The upper arm of a collaborative robot needs its long middle piece, between the shoulder casting and the next joint's housing.

Measured from the shoulder end, the neighbours' stop faces are at 0 and 315 mm. From each a spigot, Ø84.94 and 18 long, reaches inward. Each spigot has twelve radial M4 threads 9 mm from its stop face, every 30°, and a 4 mm dowel midway between two of them. The dowels of both ends lie in one line along the arm. The screws are countersunk. A rubber band, 26 wide and 1.8 thick, hides each ring of screws: 8 mm of it lies on the neighbour, in a seat of Ø91.6, and 18 mm on your part. The neighbours are Ø94 outside.

The far joint's motor, Ø79, and loose wiring reach into the inside. Peak bending is 335 N m at the shoulder end. People touch the surface. 200 a year.

Both ends must be round and in line, so the piece is turned from thick-walled 6061 tube, then drilled in a jig and anodised.

At the ends the wall lies between the Ø85 socket and the Ø91.6 band seat: 3.3 mm. A countersunk M4 head, set 0.3 mm deep, takes 2.5 mm of that and leaves 0.8 mm of straight hole. A wall 0.8 mm thinner would leave a knife edge under the heads.

This ring of holes is also the weakest section. Without holes, 335 N m gives 17 MPa; with about 29% of the metal gone it is 24 MPa, far below the yield of 6061-T6.

Between the sockets the bore is 84 mm, which gives the sockets a 0.5 mm step and clears the Ø79 motor. Outside, the tube is Ø94 beside the bands, to match its neighbours, and is waisted to Ø92 between them, where the wall is 4 mm.

CAD program (build123d, mm):

```python
"""Upper arm tube."""

import math
from build123d import *

class Sizes:
    """A named set of sizes."""

    def __init__(self, **sizes):
        vars(self).update(sizes)


UPPER_ARM = 590  # J2 to J4
GAP = 0.5  # between faces that turn on each other
PLAY = 0.03
LINK_PLAY, MOUNT_PLAY = 0.06, 0.1  # comes off large spigots in turned or bored seats (H8/f8), and those in milled seats or beside a dowel (H9/e8)
LEAD_IN = 0.5
WALL = 4.5  # of the castings
PITCH = {2.5: 0.45, 3: 0.5, 4: 0.7, 5: 0.8, 6: 1, 10: 1.5}  # cap screws are of class 12.9, countersunk ones of 10.9
CORD, CORD_GROOVE = 1.5, 1.2  # O-ring section, and the depth of its groove
CRUSH_CENTRE = 0.6
SUNK = 0.3  # countersunk heads lie under a curved face
BAND_SEAT = 1.2
WIDE_BAND = 26
BOSS_RECESS = 1.5  # centres the flexspline
LOCK = 5
NOSE_SHOULDER = 2.5  # behind the crossed roller bearing
OUTPUT_PILOT = 2.5
CAN_RELIEF = 0.4  # a motor can is so much thinner behind its pilot
REAR_BEARING = (17, 26, 5)  # 6803
BUSH = Sizes(throat=7.6, d=13, length=3, seat=2, flare=2.4)  # keeps the bus off each end of the cable tube
BRAKE = Sizes(seat=20, flats=17.5, bore=23, pilot=30, plate=1.5, disc=2, lift=0.1, room=2, rim=7, lead_hole=4.5)
CARRIER = 4
CARRIER_SPIGOT = 1.5
READ_GAP = 1.3  # disc to board; its reader takes up 0.9
MOTOR_HUB = Sizes(d=21, nose=19.5, bore=13.4, length=9.7, bearing=3.2)
OUTPUT_HUB = Sizes(d=21, length=8.5, sleeve=11.5, screw=(3, 5), screw_z=4, screw_angle=55)
BOARD = Sizes(bore=13, thick=2, posts=47, post_angles=(-30, 30, 150, 210), boss=7, bridge=19.3)
DRIVE = Sizes(name="Drive board", d=68, motor_notch=(90, 30.5, 10), brake_notch=(0, 25.5, 6), ties=[], clip_in=(210, 205), clip_out=(-30, 190),
              bus_in=(-28.8, 0), bus_out=(0.5, -27.7), motor=(0, 26.5), brake=(20, 0), motor_plug="MR30", fuse=None)
LARGE_DRIVE = Sizes(name="Large drive board", d=92, motor_notch=(140, 35, 14), brake_notch=(180, 32, 6), ties=[(26.5, 25), (34.5, 25)], clip_in=None, clip_out=(150, 290),
                    bus_in=(34, -4), bus_out=(9, -27), motor=(5, 33.5), brake=(-33, -20), motor_plug="MR60", fuse=None)


def joint_size(**sizes):
    """The catalogue sizes of a joint's parts, and the stations along its axis that follow from them."""
    s = Sizes(**sizes)
    s.ratio = s.gear[1] + 1  # flexspline held, circular spline turning
    s.hub_z = s.gear_length - BOSS_RECESS
    s.spline_z = s.hub_z - s.spline_w
    s.race_z = s.hub_z + s.plate + GAP + NOSE_SHOULDER
    s.face_z = s.race_z + s.race[2]
    s.floor_z = s.face_z - OUTPUT_PILOT - GAP
    s.heel_z, s.nose_z = s.race_z - NOSE_SHOULDER, s.face_z + LOCK
    s.link_z = s.nose_z + GAP
    s.front_z = s.hub_z + GAP
    s.tip_z = s.front_z + s.front_bearing[2]
    s.stator_z = -s.bulkhead - 1 - s.winding
    s.stack_z = s.stator_z - s.stack
    s.spool_z = s.stack_z - 3.5
    s.brake_z = s.stack_z - s.winding - BRAKE.room
    s.carrier_z = s.brake_z - s.brake.length
    s.boss_z = s.carrier_z + s.brake.nest
    s.rear_z = s.boss_z - REAR_BEARING[2]
    s.end_z = s.carrier_z - CARRIER_SPIGOT
    s.back_z = s.carrier_z - CARRIER
    s.board_z = s.rear_z - MOTOR_HUB.length - READ_GAP
    s.disc_z = s.board_z - BOARD.thick - READ_GAP
    s.tube_z = s.disc_z - OUTPUT_HUB.length + BUSH.seat
    s.tube_length = s.floor_z - BUSH.seat - s.tube_z
    s.room, s.thread, s.lock_thread = s.spline_d + 1.4, s.spline_d + 3, s.race[1] + 2
    s.spigot, s.ring_d, s.tail = s.d - 2 * s.skirt_wall, s.d - 2 * BAND_SEAT, s.can - CAN_RELIEF
    s.ring_angles = [(k + 0.5) * 360 / s.ring[0] for k in range(s.ring[0])]
    s.nose_groove, s.skirt_seal = s.thread + 0.5 - 2 * CORD_GROOVE, s.spigot - 2 * CRUSH_CENTRE - CORD
    return s


LARGE = joint_size(  # J1 and J2
    name="Large", d=118, waist=(0.5, 50.5), seat=8, skirt=17.5, skirt_wall=5.5, play=MOUNT_PLAY, ring=(12, 5, 12),
    gear=(32, 120), spline_d=110, spline_w=14, pitch_d=81.3, gear_length=44, well=(84, 6), boss=(26, 52, 7), cup_bolts=(12, 41, 6, 16), spline_bolts=(12, 100, 5, 20),
    motor_d=85, stack=23, winding=5.5, gap_d=63, rotor_bore=51, leads_at=39.8, lead_pitch=3.2, can=96, bulkhead=11,
    shaft=25, flats=22, shaft_seal=(25, 32, 4), front_bearing=(20, 32, 7), race=(70, 100, 13), static_kn=27.7, collar=80, seal_d=90, plate=6.5,
    output=(16, 61, 5, 25), pilot=52, web=8, drive=LARGE_DRIVE, clock=15, brake=Sizes(d=76, length=17, nest=8.5, torque=3.2),
    gear_torque=(281, 459), motor_torque=2.4, amps=26, rpm=4600, rated=200, peak=335,
    grams=Sizes(spline=445, cup=178, plug=267, stack=291, winding=174, rotor=191, race=350, brake=370, lining=30))
MEDIUM = joint_size(  # J3 and J4
    name="Medium", d=94, waist=(9, 42), band_z=0.5, seat=7, skirt=14, skirt_wall=4.5, play=LINK_PLAY, ring=(12, 4, 10),
    gear=(25, 100), spline_d=85, spline_w=10, pitch_d=63.5, gear_length=37, well=(66, 5), boss=(20, 40, 6), cup_bolts=(10, 31, 5, 12), spline_bolts=(12, 75, 4, 16),
    motor_d=70, stack=18, winding=5, gap_d=51, rotor_bore=40, leads_at=32.4, lead_pitch=2.2, can=79, bulkhead=8,
    shaft=17, flats=15.4, shaft_seal=(17, 23, 3), front_bearing=(15, 24, 5), race=(50, 80, 13), static_kn=20.9, collar=60, seal_d=70, plate=6.5,
    output=(10, 41, 5, 25), pilot=32, web=8, drive=DRIVE, clock=0, brake=Sizes(d=62, length=14.5, nest=8.5, torque=1.4),
    gear_torque=(140, 204), motor_torque=1.25, amps=12, rpm=3800, rated=87, peak=204,
    grams=Sizes(spline=210, cup=84, plug=126, stack=160, winding=105, rotor=115, race=270, brake=185, lining=18))
DOWEL = 4  # clocks each link on its joint
LINK_DOWEL_AT = [180]
ELBOW_MOUNT = Sizes(circle=85.5, screw=(3, 12), angles=[22.5 * (k + 0.5) for k in range(16)], ledge=6, dowel=(3, 10), dowel_angle=135)
SHOULDER_COVER = Sizes(d=80, opening=74, edge=3.6, height=9.5, spigot=4, screws=BOARD.posts, head=6)
ELBOW_COVER = Sizes(d=96, opening=92, edge=3.5, height=16.5, spigot=4, screws=80, head=7.5)
UPPER_SHOULDER = Sizes(
    radius=64, offset=47, side=43, neck=101, rim=83, crown=15, square=20, hand=1, cover=SHOULDER_COVER, cover_z=88.5, cover_angle=0,
    joint=LARGE, stands_on=MEDIUM, driven=True, inset=-3, drum_wall=6, cable_way=(26, 41, 298),
    rows=[((0, -93), (94, -91), -4, 90, 2, 2), ((0, -85), (88, -78), -2, 88, 2.1, 2.1), ((-1, -77), (79, -64), 1, 86, 2.6, 2.6),
          ((-8, -68), (71, -49), 1, 84, 5, 4.5), ((-21, -61), (68, -33), -1, 83, 12, 8), ((-35, -54), (66, -16), -2, 83, 20, 14)])
LOWER_ELBOW = Sizes(
    radius=53, offset=47, side=36, neck=81, rim=84, crown=0, square=12, hand=-1, cover=ELBOW_COVER, cover_z=79, cover_angle=0,
    joint=MEDIUM, stands_on=MEDIUM, driven=False, mount=ELBOW_MOUNT, inset=4, drum_wall=WALL,
    rows=[((0, -74), (93, -73), -10, 83, 2, 2), ((1, -67), (87, -63), -6, 83, 2.2, 2.2), ((-1, -60), (77, -52), 0, 84, 3, 3),
          ((-8, -55), (68, -39), 1, 84, 6, 5), ((-18, -50), (63, -24), -1, 84, 12, 9), ((-28, -45), (58, -9), -2, 84, 20, 12)])
LAP, SPIGOT = 8, 18  # a wide band laps so far past a tube's end; length inside the tube
WAIST, WAIST_SLOPE, TUBE_COLLAR = 1, 6, 30  # housings and tubes are waisted between their ends
UPPER_TUBE = Sizes(joint=MEDIUM, length=UPPER_ARM - UPPER_SHOULDER.neck - LOWER_ELBOW.neck - MEDIUM.skirt - MEDIUM.link_z + MEDIUM.band_z - 2 * LAP)


def outline(*corners):
    """Half the section of a turned shape. A corner is (diameter, z); a third number is its chamfer or, if negative, its radius."""
    with BuildSketch(Plane.XZ) as section:
        with BuildLine():
            Polyline([(d / 2, z) for d, z, *_ in corners], close=True)
        make_face()
        for d, z, edge in (c for c in corners if len(c) == 3):
            corner = section.vertices().sort_by_distance((d / 2, z))[0]
            if edge > 0:
                chamfer(corner, edge)
            else:
                fillet(corner, -edge)
    return section.sketch


def turned(*corners):
    with BuildPart() as shape:
        revolve(outline(*corners), Axis.Z)
    return shape.part


def radial(radius, angle, z):
    return Rot(0, 0, angle) * Pos(radius, 0, z) * Rot(0, 90, 0)


def spokes(angles, d, z):
    return [radial(d / 2, angle, z) for angle in angles]


def within(place, places):
    return [place * p for p in places]


def holes(places, d, depth, thread=0, pitch=0, sink=0, reamed=False, point=140):
    """A pattern of holes, each going down from its place. With a thread depth, d is the thread's size; sink is a countersink's diameter."""
    pitch = pitch or (PITCH[d] if thread else 0)
    return Sizes(places=places, d=d, drill=round(d - pitch, 2), depth=depth, thread=thread, pitch=pitch, sink=sink, reamed=reamed, point=point)


def clear(size):
    return {2.5: 2.7, 3: 3.4, 4: 4.5, 5: 5.5, 6: 6.6}[size]


def drill(patterns):
    """Cuts patterns of holes from the piece that is being built."""
    for h in patterns:
        mouth = [(h.sink + 0.4, 0.2), (h.d, (h.d - h.sink) / 2)] if h.sink else [(h.d, 0.2)]
        tapped = [(h.d, -h.thread), (h.drill, -h.thread)] if 0 < h.thread < h.depth else []
        end = h.drill if tapped else h.d
        cutter = turned((0, 0.2), *mouth, *tapped, (end, -h.depth), (0, -h.depth - round(end / 2 / math.tan(math.radians(h.point / 2)), 3)))
        add([place * cutter for place in h.places], mode=Mode.SUBTRACT)


def skirt_holes(s, z, place=Pos()):
    """A ring of countersinks, and the hole for its dowel."""
    size, depth = s.ring[1], (s.ring_d - s.spigot) / 2 + 1.2
    return [holes(within(place, spokes(s.ring_angles, s.ring_d, z)), clear(size), depth, sink=2.24 * size + 2 * SUNK),
            holes(within(place, spokes(LINK_DOWEL_AT, s.ring_d, z)), DOWEL + PLAY, depth, reamed=True, point=118)]


def waisted(d, high, low):
    return [(d, high), (d - 2 * WAIST, high - WAIST_SLOPE), (d - 2 * WAIST, low + WAIST_SLOPE), (d, low)]


def tube_holes(t):
    return [pattern for z in (SPIGOT / 2, t.length - SPIGOT / 2) for pattern in skirt_holes(t.joint, z)]


def tube_bore(t):
    return t.joint.spigot - 1


t = UPPER_TUBE

s, end = t.joint, t.length
seat, socket, band = s.d - 2 * BAND_SEAT, SPIGOT + 1, WIDE_BAND - LAP
with BuildPart() as tube:
    revolve(outline((s.spigot, 0, LEAD_IN), (s.spigot, socket), (tube_bore(t), socket), (tube_bore(t), end - socket), (s.spigot, end - socket), (s.spigot, end, LEAD_IN),
                    (seat, end), (seat, end - band), (s.d, end - band), *waisted(s.d, end - TUBE_COLLAR, TUBE_COLLAR), (s.d, band), (seat, band), (seat, 0)), Axis.Z)
    drill(tube_holes(t))

result = tube.part
```
